- Housing for a small direct-drive motor in a camera gimbal. It also protects the cable that runs past the motor and back through its hollow shaft.
- Datum: the open mouth, z into the housing.
- Mouth: fits a ring 62 mm across, whose pilot of 59.94 mm rises 1.5 mm into it. The ring has three M3 threads at a radius of 26 mm, 120 degrees apart. Round each of their screws a spacer, 4.5 mm across and 25 mm long, stands between the pilot and the housing's floor.
- Motor: 46 mm across, 24 mm long, fixed at its far end by four M2.5 screws at a radius of 15 mm. All of it turns but the 5 mm at that end, and its near end needs 1 mm to the pilot.
- Cable: 3 mm across, passing at a radius of 26.5 mm, midway between two of the threads. A silicone sleeve for a 5 mm hole runs from the pilot through the floor and keeps the cable off the turning motor.
- Far end: a press-in cap with a 60.09 mm plug, 3 mm long, which must come off for service.
- Torque: 0.2 N m. Rain outside.
- 300 a year.

Mass on a gimbal costs motor torque, so the drum is a thin shell, turned from 6061 and bored from both ends.

The 60 mm bore fits the ring's pilot at one end and grips the cap at the other. Between the 46 mm motor and this bore there is just room for the cable's 5 mm hole and for the screws. With 62 mm outside, the wall is 1 mm, and 0.7 mm under the shallow groove round it.

A 2.5 mm floor stands 26.5 mm from the mouth: 1.5 for the pilot, 1 of air and 24 of motor. It has four 2.7 mm holes for the motor, three of 3.2 mm for long screws into the ring, the cable's hole, and a 16 mm opening in the middle where the cable turns back into the shaft. The long screws must have their spacers: these fill the 25 mm from pilot to floor and take the screws' pull, which would otherwise bend the floor, as the wall stands 4 mm outside the screws. Behind the floor the drum runs on for 6.5 mm, so cable and screw heads fit under the cap. A notch in the rim, 6 mm wide, lets a blade lift the cap.

The part in FreeCAD (millimetres):

```python
"""Motor drum."""

import math
import FreeCAD as App
import Part
from FreeCAD import Vector

DRIVE_L = 24
DRIVE_FOOT_R = 15
DRUM_D = 62
DRUM_BORE = 60
DRUM_L = 35.5
DRUM_FLOOR = 2.5
DRUM_SCREWS_R = 26
DRUM_PILOT = 1.5
DRUM_SEAT = DRUM_PILOT + 1 + DRIVE_L  # from the drum's mouth to its floor
WAY_R = 26.5
WAY_D = 5
PRY_NOTCH = (6, 1.2)
Z = Vector(0, 0, 1)


def bores(points, out, d, depth):
    return [Part.makeCylinder(d / 2, depth + 0.5, Vector(p) + out * 0.5, -out) for p in points]


def circle(r, angles, z):
    return [(r * math.cos(math.radians(a)), r * math.sin(math.radians(a)), z) for a in angles]


def turn(profile):
    """Revolves a profile of (radius, z) about z."""
    points = [Vector(r, 0, z) for r, z in profile]
    face = Part.Face(Part.makePolygon(points + points[:1]))
    return face.revolve(Vector(0, 0, 0), Z, 360)


DIAGONAL, THIRDS = (45, 135, 225, 315), (60, 180, 300)


def foot_holes(z, out, grip):
    return bores(circle(DRIVE_FOOT_R, DIAGONAL, z), out, 2.7, grip)


DRUM_R = DRUM_D / 2
MOTOR_DRUM = [(DRUM_BORE / 2, 0), (DRUM_R - 0.3, 0), (DRUM_R, 0.3), (DRUM_R, 11.5), (DRUM_R - 0.3, 11.5), (DRUM_R - 0.3, 13), (DRUM_R, 13), (DRUM_R, DRUM_L - 0.3), (DRUM_R - 0.3, DRUM_L),
              (DRUM_BORE / 2, DRUM_L), (DRUM_BORE / 2, DRUM_SEAT + DRUM_FLOOR), (8, DRUM_SEAT + DRUM_FLOOR), (8, DRUM_SEAT), (DRUM_BORE / 2, DRUM_SEAT)]
DRUM_FOOT = foot_holes(DRUM_SEAT + DRUM_FLOOR, Z, DRUM_FLOOR)
DRUM_HOLES = bores(circle(DRUM_SCREWS_R, THIRDS, DRUM_SEAT + DRUM_FLOOR), Z, 3.2, DRUM_FLOOR)
DRUM_WAY = bores([(WAY_R, 0, DRUM_SEAT + DRUM_FLOOR)], Z, WAY_D, DRUM_FLOOR)

drum = turn(MOTOR_DRUM)
notch = Part.makeBox(4, PRY_NOTCH[0], 2 * PRY_NOTCH[1],
                     Vector(DRUM_R - 2, -PRY_NOTCH[0] / 2, DRUM_L - PRY_NOTCH[1]))
drum = drum.cut(notch)  # a blade lifts the cap here
drum = drum.cut(DRUM_FOOT + DRUM_HOLES + DRUM_WAY)

result = drum
Part.show(result)
```
